This part joins three things at the tail of a follower robot: a moulded deck, a caster below and a folding neck above.

Datum: the caster's swivel axis at the part's underside; x forward, z up, in mm.

- Caster: bearing 15 x 35 x 15.9 on the axis, fitted from below. Its hood turns 2.5 under the underside.
- Neck: 32 wide at its foot, on an 8 mm pin at x 5, z 51. It sweeps 27.7 below the pin and folds 50 degrees forward.
- Neck lock: plunger M12 x 1.5 from the left at x -22, z 49.6. Stop pin, 8 mm, at x -1.8, z 37.1.
- Deck: end face 123 wide at x 108. M6 inserts in bosses facing down: x 122, y ±21, z -24; x 190, y ±21 and ±37, z -28.
- A 4 mm cable passes from deck to neck. A P-clip holds it at x 70, y -4.5, z 4.5; the clip's M4 screw enters from below at y 4.5, and also holds a 1 mm guard under the cable.
- Loads at once: 210 N down at x 337 and 110 N at x 373, through the neck; 139 N up at x -40.
- Outdoors; 1,000 a year.

The loads add up to about 95 N m at the rear pair of deck screws. Two cast tongues, 34 x 10 mm, carry this forward under the deck. At the 6.6 mm holes each keeps 27.4 mm of width, so the stress is 47,500 / 457 = 104 MPa, against about 185 at yield for A356 aged to T6.

Where the tongues leave the end face, at x 108, the loads make 98 N m, and the full 34 x 10 mm bears 48,900 / 567 = 86 MPa. Sharp corners there can more than double the stress, past yield, and start a crack on the underside. So each tongue has a radius of 3 mm above and below, which keeps the peak to about 1.4 times, or 120 MPa.

A foam seal, 4 mm thick, lies on the end face round the tongues. Its designer is asked to make its two holes 12 mm high, 1 mm more above and below each tongue, so that the foam beds on the radii with a squeeze of under 1 mm.

A gravity die casting gives cheeks, tongues and the cable's channel in one piece. The slot and the bearing seat have 1.2 mm of stock and are milled, since neck and bearing need true faces. The slot is 32.4 mm wide for the 32 mm foot, and its floor lies 28 mm under the pin.

The pin's hole ends blind in the right cheek. The tongues step down 4 mm to their toes, to meet the lower bosses. The fork stands 0.2 mm off the deck's end face, so that the screws and bosses alone bear. Powder coating keeps the weather off.

The part in build123d (millimetres):

```python
"""Rear fork, drawn in the robot's axes: the origin is on the floor under the drive axle, and the brief's datum lies at x -398, z 114."""

import math
from build123d import *

swivel_x = -398
neck_pin = (-393, 165)
draft = 1.5
shut_draft = 3  # degrees, at an edge where the halves of a mould shut on each other
m6_clear = 6.6
lead_in = 0.5
pin_tight = 0.02
bearing_tight = 0.01
deck_half = [(-433, 26, 14), (-393, 33, 60), (-344, 10, 39), (-306, 43, 62), (-244, 141, 100), (-176, 210, 153), (-99, 216, 25), (-83, 187, 8), (-10, 187)]
deck_top = [(-440, 156), (-411, 188, 36), (-351, 157, 118), (-305, 120, 126), (-238, 106, 310), (-141, 95, 430), (-5, 113)]
deck_under = [(-5, 35), (-205, 42, 300), (-300, 73), (-319, 114, 61), (-423, 114, 16), (-440, 131)]
deck_level = 105
seam_x, seam_y = -290, 61.5  # joint between moulded deck and cast fork
tongue_z, tongue_t, tongue_end, tongue_y = 80, 10, -199, (12, 46)
tongue_round, tongue_roots = 3, (seam_x + 0.17, seam_x + 0.07)  # radius under and over each tongue at the end face, against a notch; x of both, just inside the drafted face
toe_z, tongue_ramp = 76, (-260, -224, 60)  # the tongues step down to their toes, where the dished top lies lower; ramp: x, x, radius
heel_x, toe_x, heel_y, outer_toe_y = -276, -208, 21, 37  # the neck's moment presses the heels onto their bosses, and pulls on the four screws at the toes
toes_y = (-outer_toe_y, -heel_y, heel_y, outer_toe_y)
fork_rows = [(heel_x, (-heel_y, heel_y), tongue_z), (toe_x, toes_y, toe_z)]
fork_bolts = [(x, y, z) for x, row, z in fork_rows for y in row]
neck_cable_d = 4
fork_clip_at = (-328, -4.5, 118.5)
clip_reach = 9
clip_t = 1
clip_pad_size, clip_thread, floor_bevel = (10, 16), (4, 0.7, 8.5), 2.5  # the fork's pad for its clip; the edge that the cable passes
slot_half, slot_end, slot_r, slot_floor = 16.2, -372, 10, 137  # the neck's slot in the fork
fork_under, fork_wall, cast_stock = 114, 9, 1.2
channel_half = [(-376, 7, 4), (-332, 7, 30), (-309, 26, 6), (-300, 26, 3), (-300, 9, 3), (-280, 9)]
index_r = 27
index_angle = 183
stop_r = 15.5
stop_angle = 244
stop_d = 8
plunger_thread = (12, 1.5)
plunger_seat = (17, 26.5)
pin_d, pin_depth = 8, 23  # the pin ends blind in the right cheek, and is drawn out by its thread
swivel_bearing = (15, 35, 15.9)
swivel_groove = (37, 1.6)
swivel_edge = 1.3
swivel_lip_d = 28
UP, DOWN, LEFT, RIGHT, AHEAD, BACK = (Vector(v) for v in ((0, 0, 1), (0, 0, -1), (0, 1, 0), (0, -1, 0), (1, 0, 0), (-1, 0, 0)))
CUT = Mode.SUBTRACT
KEEP = Mode.INTERSECT


def tan(degrees):
    return math.tan(math.radians(degrees))


def way(degrees, r=1.0):
    return Vector(r * math.cos(math.radians(degrees)), r * math.sin(math.radians(degrees)))


def xz(p, y=0.0):
    """A point of the side view, in space."""
    x, z = tuple(p)[:2]
    return Vector(x, y, z)


def outline(corners, grow=0.0):
    """A closed wire of lines and arcs through corners (a, b, radius), moved outward by grow."""
    points = [Vector(*tuple(c)[:2]) for c in corners]
    hand = math.copysign(1, sum(a.cross(b).Z for a, b in zip(points, points[1:] + points[:1])))
    stops = []
    for k, (p, c) in enumerate(zip(points, map(tuple, corners))):
        u, v = (p - points[k - 1]).normalized(), (points[(k + 1) % len(points)] - p).normalized()
        turn = math.atan2(u.cross(v).Z, u.dot(v))
        p = p + Vector(u.Y + v.Y, -u.X - v.X) * (hand * grow / (1 + u.dot(v)))
        r = c[2] + grow * hand * math.copysign(1, turn) if len(c) > 2 and c[2] else 0
        run = r * abs(math.tan(turn / 2))
        stops.append((p - u * run, p + (v - u).normalized() * r * (1 / math.cos(turn / 2) - 1), p + v * run) if r > 0 else (p,))
    edges = []
    for a, b in zip(stops, stops[1:] + stops[:1]):
        edges += [Edge.make_three_point_arc(*a)] if len(a) > 1 else []
        edges += [Edge.make_line(a[-1], b[0])] if (a[-1] - b[0]).length > 1e-6 else []
    return Wire(edges)


def both(half):
    return [*half, *((c[0], -c[1], *c[2:]) for c in half[::-1])]


def oblong(x0, x1, y0, y1, r=0):
    return [(x0, y0, r), (x1, y0, r), (x1, y1, r), (x0, y1, r)]


def side(corners):
    """A section in the XZ plane, to revolve."""
    return Plane.XZ * Face(outline(corners))


def drafted(corners, z0, z1, level, angle, grow=0.0):
    """A prism from z0 to z1 that has the outline at level and narrows upward by angle."""
    return Solid.make_loft([outline(corners, grow + (level - z) * tan(angle)).moved(Location((0, 0, z))) for z in (z0, z1)], ruled=True)


def across(corners, grow=0.0, half=320.0):
    """A side view, drawn out to both sides."""
    return Solid.extrude(Plane.XZ.offset(-half) * Face(outline(corners, grow)), (0, -2 * half, 0))


def rod(d, at, along, length, taper=0.0):
    """A pin or hole of diameter d at its start, widening by taper degrees a side."""
    plane = Plane(Vector(at), z_dir=Vector(along))
    return Solid.make_cone(d / 2, d / 2 + length * tan(taper), length, plane) if taper else Solid.make_cylinder(d / 2, length, plane)


def tapped(d, pitch, at, along, depth):
    """A blind tapped hole, with its core hole three pitches deeper and the drill's point."""
    core, deep = (d - pitch) / 2, depth + 3 * pitch
    hole = Solid.revolve(side([(0, 0), (d / 2, 0), (d / 2, depth), (core, depth), (core, deep), (0, deep + core / tan(59))]), 360, Axis.Z)
    return Plane(Vector(at), z_dir=Vector(along)) * hole


def beyond(plane, size=700.0):
    """All that lies on the plane's +z side."""
    return Solid.make_box(2 * size, 2 * size, size, Plane(plane.from_local_coords((-size, -size, 0)), plane.x_dir, plane.z_dir))


index_at, stop_at = (Vector(*neck_pin) + way(a, r) for a, r in ((index_angle, index_r), (stop_angle, stop_r)))


def deck_plan(grow=0.0):
    return drafted(both(deck_half), 25, 195, deck_level, draft, grow)


def under_top(grow=0.0):
    return across([*deck_top, (60, 113), (60, -40), (-480, -40), (-480, 156)], grow)


def under_deck(grow=0.0):
    return across([*deck_under, (-520, 131), (-520, -60), (90, -60), (90, 35)], grow)


def behind_seam(shift=0.0):
    """The fork's share of the plan; the seam turns to meet the flanks square."""
    wedge = drafted(both([(-480, seam_y + 20), (seam_x - 32, seam_y + 20), (seam_x + 32, seam_y - 20)]), 20, 200, deck_level, shut_draft, shift)
    return wedge - beyond(Plane((seam_x + shift, 0, deck_level), z_dir=AHEAD + UP * tan(draft)))


def fork_channel(grow=0.0):
    """The hollow under the fork's waist, which is also the way of the neck cable."""
    with BuildPart() as hollow:
        add(drafted(both(channel_half), 65, 175, 120, shut_draft, grow))
        add(under_top(grow - fork_wall), mode=KEEP)
    return hollow.part


def slot_plan():
    return [(-450, -slot_half), (slot_end, -slot_half, slot_r), (slot_end, slot_half, slot_r), (-450, slot_half)]


def swivel_core(grow=0.0):
    return rod(swivel_bearing[1] - 2 * (cast_stock - grow), (swivel_x, 0, fork_under - 1), UP, swivel_top - fork_under + 1 - cast_stock + grow, -3)


clip_pad = Vector(fork_clip_at) + LEFT * clip_reach + DOWN * (neck_cable_d / 2 - clip_t)


def under_tongues(rise=0.0, root=tongue_roots[0], flare=-tongue_round - 1):
    """All that lies below the tongues' underside, raised by rise; behind root it steps by flare, with a round between."""
    start, end, r = tongue_ramp
    return across([(-480, 0), (-480, tongue_z + rise + flare), (root, tongue_z + rise + flare), (root, tongue_z + rise, tongue_round), (start, tongue_z + rise, r), (end, toe_z + rise, r), (60, toe_z + rise), (60, 0)])


def fork_casting():
    (long, wide), edge = clip_pad_size, channel_half[0][0]
    with BuildPart() as tongues:
        add([drafted(oblong(seam_x - 4, tongue_end, s * tongue_y[0], s * tongue_y[1], 3), toe_z - 1, tongue_z + tongue_t + tongue_round + 2, tongue_z, 3) for s in (-1, 1)])
        add(under_tongues(tongue_t, tongue_roots[1], tongue_round + 1), mode=KEEP)
        add(under_tongues(), mode=CUT)
    with BuildPart() as casting:
        add(deck_plan())
        add(under_top(), mode=KEEP)
        add(behind_seam(-0.2), mode=KEEP)
        add([under_deck(), fork_channel()], mode=CUT)
        add(beyond(Plane((seam_x + 0.3, 0, tongue_z), z_dir=AHEAD + DOWN * tan(draft))), mode=CUT)  # draft under the tongues
        add(tongues.solids())
        add(drafted(slot_plan(), slot_floor + cast_stock, 200, 180, -draft, -cast_stock), mode=CUT)
        add(swivel_core(), mode=CUT)
        add(drafted(oblong(clip_pad.X - long / 2, clip_pad.X + long / 2, 0, wide, 2), clip_pad.Z, 150, clip_pad.Z, -3) & under_top(-fork_wall / 2))
        add(across([(edge - floor_bevel - 2, slot_floor + 2), (edge + 2, slot_floor - floor_bevel - 2), (edge + 2, slot_floor + 2)], half=5), mode=CUT)
    return casting.part


swivel_z = fork_under + swivel_edge + swivel_groove[1]
swivel_top = swivel_z + swivel_bearing[2]

with BuildPart() as fork:
    add(fork_casting())
    with BuildSketch(Plane.XY.offset(slot_floor)):
        add(Face(outline(slot_plan())))
    extrude(amount=60, mode=CUT)
    add([rod(swivel_bearing[1] - bearing_tight, (swivel_x, 0, swivel_top), DOWN, 30), rod(swivel_lip_d, (swivel_x, 0, fork_under), UP, 30)], mode=CUT)
    add([rod(swivel_bearing[1] - 1, (swivel_x, 0, fork_under + lead_in + 0.5), DOWN, 1.2, 45), rod(swivel_groove[0], (swivel_x, 0, swivel_z), DOWN, swivel_groove[1])], mode=CUT)
    add([rod(m6_clear, (x, y, z - 1), UP, tongue_t + 2) for x, y, z in fork_bolts], mode=CUT)
    add([rod(pin_d - pin_tight, xz(neck_pin, -pin_depth - 1), LEFT, 70), tapped(*clip_thread[:2], clip_pad, UP, clip_thread[2])], mode=CUT)
    add([rod(d, xz(p), LEFT, 40) for d, p in ((plunger_thread[0], index_at), (stop_d - pin_tight, stop_at))], mode=CUT)
    add(rod(plunger_seat[0], xz(index_at, plunger_seat[1]), LEFT, 10), mode=CUT)

result = fork.part
```
